Under a floor robot's chassis a small pinion drives the steering gear in the open. Keep fingers, cable and thrown-up grit away from it. 150 a year.

Datum: the pinion's axis where it meets the underside of a 10 mm steel plate; z up, x away from the gear.
- Pinion: 44 mm over its teeth, z −6 to −30; the screw head under it ends at z −42.
- Four M6 cap heads, 10 mm across and 6 mm deep, hang from the plate on a 68 mm circle, on the x and y axes.
- Gear: axis at x −120, 204 mm over its teeth, z −8 to −28.
- Below the gear a fork turns with it and sweeps a radius of 96 mm about the gear's axis.
- The plate has M5 threads at x 15, y ±56.

The place is wet. There is no load but a knock from a hand or tool.

A tray open toward the gear does most of the job, laser-cut and folded from 1.5 mm S235 and powder coated. At 150 a year that needs no tool.

The section is a hat. Its side walls stand at y ±45, which leaves 5 mm beside the M6 heads, and its flanges take the two M5 screws. The floor lies at z −45, so its inner face passes the pinion's screw by 2.3 mm. A third wall closes the outer end at x 45 and stops 3 mm short of the plate. The corners stay open, so nothing needs welding.

Toward the gear the tray ends at x −22. That is 98 mm from the gear's axis, 2 mm outside the fork's sweep, and the side walls still end clear of the gear's teeth.

With a plain floor the open end would let a finger in from below: the slot between the gear's underside and the tray's floor would be 16 mm high and lead straight to the mesh. So the floor has a lip folded up at its gear end, with its outer face at x −22, 80 mm wide and reaching up to z −32. Its corners are open like those of the outer wall, and water runs out there. They are notched only up to z −41, so above that the side walls still reach x −22. The lip leaves 4 mm under the gear and 2 mm under the pinion, and the fork still passes by 2 mm.

The part in OpenSCAD (millimetres):

```openscad
// Pinion guard.

$fn = 96;

FLOOR_Z = 393;
FLOOR_T = 3;
UNDER_Z = FLOOR_Z - FLOOR_T;
PINION_Z = 350;
STEERING_T = 10;
GUARD_T = 1.5;
GUARD_BOLTS = [[15, 56], [15, -56]];
STEERING_Z = UNDER_Z - STEERING_T;
eps = 0.01;

top = -GUARD_T / 2;
low = PINION_Z - 15 - STEERING_Z;

module posts(d, z0, z1, points = [[0, 0]]) {
    for (p = points)
        translate([p.x, p.y, min(z0, z1)])
            cylinder(d = d, h = abs(z1 - z0));
}

// The unit normal to the left of the way from a to b.
function left(a, b) = [a.y - b.y, b.x - a.x] / norm(b - a);

// One face of a bent sheet: side is 1 for the left one, -1 for the right one.
function sheet_side(p, thickness, radius, side) =
    let (last = len(p) - 1, middle = radius + thickness / 2)
    [
        p[0] + left(p[0], p[1]) * side * thickness / 2,
        for (i = [1 : last - 1])
            let (
                a = left(p[i - 1], p[i]),
                b = left(p[i], p[i + 1]),
                turn = sign(cross(a, b)),
                centre = p[i] + (a + b) * turn * middle / (1 + a * b),
                r = middle - turn * side * thickness / 2,
                start = atan2(-turn * a.y, -turn * a.x),
                sweep = turn * acos(a * b),
                steps = ceil($fn * abs(sweep) / 360)
            )
            for (j = [0 : steps])
                let (angle = start + sweep * j / steps)
                centre + r * [cos(angle), sin(angle)],
        p[last] + left(p[last - 1], p[last]) * side * thickness / 2
    ];

// The section of a bent sheet whose middle follows points.
module folded(points, thickness, radius) {
    right_side = sheet_side(points, thickness, radius, -1);
    polygon(concat(
        sheet_side(points, thickness, radius, 1),
        [for (i = [len(right_side) - 1 : -1 : 0]) right_side[i]]
    ));
}

module pinion_guard() {
    difference() {
        union() {
            difference() {
                translate([-22, 0, 0])
                    rotate([90, 0, 90])
                        linear_extrude(62)
                            folded([[-66, top], [-45, top], [-45, low], [45, low], [45, top], [66, top]], GUARD_T, GUARD_T);
                // frees the lip's bend and opens its corners
                translate([-23, -50, low - 1])
                    cube([6, 100, 5]);
            }
            // the lip keeps fingers out of the mesh
            rotate([90, 0, 0])
                linear_extrude(2 * 40, center = true)
                    folded([[GUARD_T / 2 - 22, -32], [GUARD_T / 2 - 22, low], [45, low], [45, -3]], GUARD_T, GUARD_T);
        }
        posts(5.5, -GUARD_T - eps, eps, GUARD_BOLTS);
    }
}

pinion_guard();
```
